This plate tops the steel pedestal of a treatment cart and carries its robot arm, tilted 45°. Datum: the arm's axis on the seat face, y pointing up the slope.

- Arm foot: Ø149, four M8 bolts from above on Ø132 at 45°, two Ø6 pins on Ø132 at y = ±66. The seat must be flat after all joining.
- Pedestal: steel tube, wall 3, meeting the underside over x = ±100, y = −216 to −103. Two 8 mm gussets at x = ±70 run on to y = 4.
- A cover leaves room down to y = −208.
- Sheet hood: two M4 screws a side into faces at x = ±110, y = −150 and −100.
- M20 cable socket on the axis; two 4 mm leads pass near (−88, −75).
- Load: 220 Nm in any direction, 260 N of weight.
- Indoors; 120 a year.

The plate is welded to a steel tube and then has to offer a flat seat, so I laser-cut it from 12 mm S235 and skim 1 mm off after welding, from y = −86 upward. That leaves 11 mm under the arm.

Across a diagonal of the bolts, 220 Nm pulls 220 / 0.132 = 1.7 kN on one of them. M8 threads through 11 mm carry that without nuts, which would have to be held from below. The pin holes are reamed 7 mm deep and stay blind.

The outline is 220 mm wide over the tube, which gives the side welds a 10 mm land, and narrows to Ø150 round the arm. It ends at y = −205 to clear the cover. The tube's front wall therefore stands free, and the welds run along its sides, back and gussets. A 20.5 mm hole takes the socket and a 14 mm one the leads; two 9 mm holes vent the tube. Powder coat is masked off the seat.

CAD program (CadQuery, mm):

```python
"""Arm plate. The arm's seat is skimmed flat after welding."""

import math
import cadquery as cq

BASE_D = 149
BASE_PCD = 132
ARM_PLATE = 11
SKIM = 1
ARM_PLATE_HALF = 110
ARM_PLATE_TAIL = 205
PITCH = {2: 0.4, 2.5: 0.45, 3: 0.5, 4: 0.7, 5: 0.8, 6: 1, 8: 1.25, 10: 1.5, 12: 1.75}
CLEAR = {2: 2.4, 2.5: 2.9, 3: 3.4, 4: 4.5, 5: 5.5, 6: 6.6, 8: 9, 10: 11, 12: 13.5}
PORT_HOLE = 20.5  # for the M20 thread of a socket, port or gland


def sin(a):
    return math.sin(math.radians(a))


def cos(a):
    return math.cos(math.radians(a))


def tan(a):
    return math.tan(math.radians(a))


def reamed(d, depth):
    """Cutter for a blind reamed hole, down from the origin."""
    end = depth + 1
    points = [(0, 0.3), (d / 2, 0.3), (d / 2, -end), (0, -end - d / 2 / tan(59))]
    return cq.Workplane("XZ").polyline(points).close().revolve(360, (0, 0, 0), (0, 1, 0))


def tapped(d, depth):
    """Cutter for a blind thread, down from the origin; it has three pitches of core hole under it."""
    core = d - PITCH[d]
    end = depth + 3 * PITCH[d]
    points = [(0, 0.3), (d / 2, 0.3), (d / 2, -depth), (core / 2, -depth), (core / 2, -end), (0, -end - core / 2 / tan(59))]
    return cq.Workplane("XZ").polyline(points).close().revolve(360, (0, 0, 0), (0, 1, 0))


LEAD_WAY = (-88, -75)  # where the leads of the sensor and the patient's stop pass the arm plate
SEAT_EDGE, PLATE_VENTS = -86, [(-60, -160), (60, -160)]  # where the skimmed seat ends; holes that vent the tube

r = BASE_D / 2 + 0.5
plate = (
    cq.Workplane("XY", origin=(0, 0, SKIM))
    .moveTo(-ARM_PLATE_HALF, -ARM_PLATE_TAIL)
    .lineTo(ARM_PLATE_HALF, -ARM_PLATE_TAIL)
    .lineTo(ARM_PLATE_HALF, -80)
    .lineTo(r * cos(20), r * sin(20))
    .threePointArc((0, r), (-r * cos(20), r * sin(20)))
    .lineTo(-ARM_PLATE_HALF, -80)
    .close()
    .extrude(-ARM_PLATE - SKIM)
    .edges("|Z").edges(">>Y[1]").fillet(20)
    .edges("|Z").edges("<Y").fillet(3)
    .pushPoints([(0, 0)]).hole(PORT_HOLE)
    .pushPoints([LEAD_WAY]).hole(14)
    .pushPoints(PLATE_VENTS).hole(CLEAR[8])
    .polarArray(BASE_PCD / 2, 45, 360, 4).hole(8)
)

# the skimmed seat
plate = plate.cut(
    cq.Workplane("XY")
    .box(3 * ARM_PLATE_HALF, 2 * BASE_D, SKIM, centered=(True, False, False))
    .translate((0, SEAT_EDGE, 0))
)

# dowels of the base
for s in (-1, 1):
    plate = plate.cut(reamed(6, 7).translate((0, s * BASE_PCD / 2, 0)))

# screws of the hood
for s in (-1, 1):
    screw = tapped(4, 10).rotate((0, 0, 0), (0, 1, 0), s * 90)
    for v in (-150, -100):
        plate = plate.cut(screw.translate((s * ARM_PLATE_HALF, v, -ARM_PLATE / 2)))

result = plate
```
